This wall closes one end of an air shower's side box, 250 deep and 2048 high, and forms the post beside its service opening. x runs from the box's outer side, y inward from its end, z from its foot.

- Outer skin: flat, 1.2 thick, ends at y 4.2; six 4.9 holes at y 30, z 249 to 1799, 310 apart.
- Four 1.0 shelves, undersides at z 0, 513, 1563 and 2047, to be held within 0.2. The lower three stand first, and the top one is set on last, from above; all reach to y 1.7. Beside the lap, up to y 40, they start at x 3.4, but for a tab from x 1.4 that begins at y 30.5 and enters the lap's notch.
- Opening: from y 115, on the face at x 250.
- On that face, M5 screws pass into the door frame at y 35, z 298, 848, 1298, 1778. Panels need M4 threads at y 85, z 15, 537, 569, 908, 1248, 1587, 1619, 1959.
- Three 22 mm switches or lamps, 55 apart, around x 125, z 1874.
- A door buffer pushes 664 N at x 74, z 958; a filter seat's edge backs that spot.

Wiped with isopropanol. 240 a year.

Because the skin is flat, the box's corner has to come from this part. One 1.2 sheet of 304 is laser cut and folded three times, to an inside radius of 3: a lap 40 long behind the skin, the end face, a post 115 wide and a lip of 20 that stiffens the post's free edge. It is passivated after welding.

The lower three shelves stand first, so the wall is pushed on endwise. Notches in lap and lip let them through. For the two middle shelves they are 1.4 high, which leaves the 1.0 sheet 0.2 either way; at foot and top they are open.

A 1.2 sheet gives an M4 thread less than two turns, so the eight panel points are 6 mm holes for rivet nuts. The four frame holes are 6.6, which lets an M5 screw shift 0.8 each way. The switches get 22.5 holes, and six of 4.9 match the skin's.

The buffer's 664 N goes straight into the filter seat's edge, so the thin face needs no rib there.

CAD program (build123d, mm):

```python
"""Switch end wall.

y counts from the middle of the box's length, so the brief's y 0 lies at y = -1000 here. z = 0 is the wall's foot, but heights named _Z count from the floor, 2 below it.
"""

import math
from itertools import cycle, pairwise
from build123d import *

DEPTH = 2000
HEIGHT = 2050
BOX, ROOF = 250, 70  # thickness of a side box and of the roof
CEILING = HEIGHT - ROOF
THIN = 1.0
SKIN = 1.2
LIP = 20
FIT = 0.2
CLEAR = {3: 3.4, 4: 4.5, 5: 5.5, 6: 6.6, 10: 11}  # clearance holes by thread
RIVET_NUT_HOLE = {4: 6, 5: 7, 6: 9}
BASE_T = 2
FRAME_D = 70
FRAME_SCREW_Z = (300, 850, 1300, 1780)
PLAY, HALF_LAP = 0.5, LIP / 2  # of a shelf in its box, on each side; depth of the notches that set its height
BOX_H = HEIGHT - BASE_T
BAY_Y = (DEPTH / 2 - FRAME_D) / 2
OPENING = 840
LANDING = 80
UPRIGHT_R = 3  # inside radius of the long bends of end walls and middle post
SKIN_LAP = 40  # the end walls reach so far behind the skin
RIVET_D = 4.9
EDGE_RIVETS, EDGE_RIVET_PITCH, EDGE_RIVET_IN = 6, 310, 30  # up one edge of the skin
LOW_SEAM = 555  # over the grilles of the entry bays
HIGH_SEAM, SEAM_GAP, LIFT_GAP = 1605, 2, 6  # the gap over a panel lets it be lifted off its hooks
FAN_DECK_Z, TOP_DECK_Z = LOW_SEAM - LANDING / 2, HIGH_SEAM - LANDING / 2
DECK_Z = (FAN_DECK_Z, TOP_DECK_Z)
SHELF_Z = (BASE_T, *DECK_Z, HEIGHT - THIN)
PANEL_W = 2 * (BAY_Y - SEAM_GAP)
SCREW_IN = 13
LOWER_H, NOZZLE_H, UPPER_H = LOW_SEAM - BASE_T - SEAM_GAP - LIFT_GAP / 2, HIGH_SEAM - LOW_SEAM - LIFT_GAP, CEILING - HIGH_SEAM - 1.5 * LIFT_GAP
LOWER_Z, NOZZLE_Z, UPPER_Z = LOW_SEAM - (LIFT_GAP + LOWER_H) / 2, (LOW_SEAM + HIGH_SEAM) / 2, HIGH_SEAM + (LIFT_GAP + UPPER_H) / 2
SCREW_ROWS = {LOWER_H: 2, NOZZLE_H: 4, UPPER_H: 2}
SWITCH_Z = 1876
SWITCH_PITCH = 55
SWITCH_HOLE = 22.5
X, Y, Z = Vector(1, 0, 0), Vector(0, 1, 0), Vector(0, 0, 1)
HANDS = (-1, 1)  # left and right, seen from outside a door


def facing(way, x=0, y=0, z=0):
    """A place whose z axis points the given way."""
    return Location(Plane((x, y, z), x_dir=Y if way.X else X, z_dir=way))


def spaced(count, pitch):
    return [(k - (count - 1) / 2) * pitch for k in range(count)]


def holes(places, d, depth):
    with Locations(*places):
        Hole(d / 2, depth)


def strip(start, heading, steps, t):
    """Section of a bent sheet. One face follows the steps, each a length or (radius, turn); the metal lies to its left."""
    at, way = Vector(*start), X.rotate(Axis.Z, heading)
    with BuildSketch() as section:
        with BuildLine():
            Line(at, at + Z.cross(way) * t)
            for step in steps:
                faces = (at, at + Z.cross(way) * t)
                if isinstance(step, tuple):
                    radius, turn = step
                    centre = at + Z.cross(way) * math.copysign(radius, turn)
                    for point in faces:
                        ThreePointArc(*[centre + (point - centre).rotate(Axis.Z, turn * k / 2) for k in range(3)])
                    at, way = centre + (at - centre).rotate(Axis.Z, turn), way.rotate(Axis.Z, turn)
                else:
                    for point in faces:
                        Line(point, point + way * step)
                    at += way * step
            Line(at, at + Z.cross(way) * t)
        make_face()
    return section.sketch


def folded(points, t, *radii):
    """The same, from the sharp corners of that face and their inside radii, which are one thickness if left out."""
    legs = [Vector(*b) - Vector(*a) for a, b in pairwise(points)]
    steps, used = [], 0
    for (leg, after), radius in zip(pairwise(legs), cycle(radii or [t])):
        turn = math.atan2(leg.cross(after).Z, leg.dot(after))
        r = radius + t * (turn > 0)
        setback = r * abs(math.tan(turn / 2))
        steps += [leg.length - used - setback, (r, math.degrees(turn))]
        used = setback
    return strip(points[0], math.degrees(math.atan2(legs[0].Y, legs[0].X)), [*steps, legs[-1].length - used], t)


def panel_screws(height):
    """Screws of a wall panel, from its middle: a column at each side, and one in the middle of top and bottom."""
    side, top, rows = PANEL_W / 2 - SCREW_IN, height / 2 - SCREW_IN, SCREW_ROWS[height]
    return [(s * side, top * (2 * k / (rows - 1) - 1)) for s in HANDS for k in range(rows)] + [(0, -top), (0, top)]


BAY_SCREWS = [(y, middle + z) for height, middle in ((LOWER_H, LOWER_Z), (NOZZLE_H, NOZZLE_Z), (UPPER_H, UPPER_Z)) for y, z in panel_screws(height)]
POST_SCREWS = [(y, z) for y, z in BAY_SCREWS if y > 0]
SWITCH_SPOTS = [Pos(k * SWITCH_PITCH, 0) for k in (-1, 0, 1)]
EDGE_SPOTS = [facing(-X, 0, EDGE_RIVET_IN - DEPTH / 2, BOX_H / 2 + z) for z in spaced(EDGE_RIVETS, EDGE_RIVET_PITCH)]


def notches(x, y, size, shelves=SHELF_Z):
    """In the lip of an upright member, whose z = 0 lies on the base: a notch for each shelf."""
    with Locations(*[(x, y, z + THIN / 2 - BASE_T) for z in shelves]):
        Box(*size, THIN + 2 * FIT, mode=Mode.SUBTRACT)


def end_wall_section():
    end, post = -DEPTH / 2, -BAY_Y - OPENING / 2
    return folded([(SKIN, end + SKIN_LAP), (SKIN, end), (BOX, end), (BOX, post), (BOX - LIP, post)], SKIN, UPRIGHT_R)


def end_wall():
    """The face of a side box and its end post, folded from one sheet. It is pushed endwise onto the shelves, which pass notches in both its lips."""
    end, post = -DEPTH / 2, -BAY_Y - OPENING / 2
    with BuildPart() as piece:
        extrude(end_wall_section(), BOX_H, dir=Z)
        notches(0, end + SKIN_LAP, (LIP, 2 * HALF_LAP))
        notches(BOX, post, (2 * LIP, 2 * (SKIN + UPRIGHT_R + PLAY)))
        holes([facing(X, BOX, -BAY_Y - y, z - BASE_T) for y, z in POST_SCREWS], RIVET_NUT_HOLE[4], SKIN)
        holes([facing(X, BOX, end + FRAME_D / 2, z - BASE_T) for z in FRAME_SCREW_Z], CLEAR[6], SKIN)
    return piece.part


with BuildPart() as piece:
    add(end_wall())
    holes([facing(-Y, BOX / 2, -DEPTH / 2, SWITCH_Z - BASE_T) * spot for spot in SWITCH_SPOTS], SWITCH_HOLE, SKIN)
    holes(EDGE_SPOTS, RIVET_D, 2 * SKIN)

result = piece.part
```
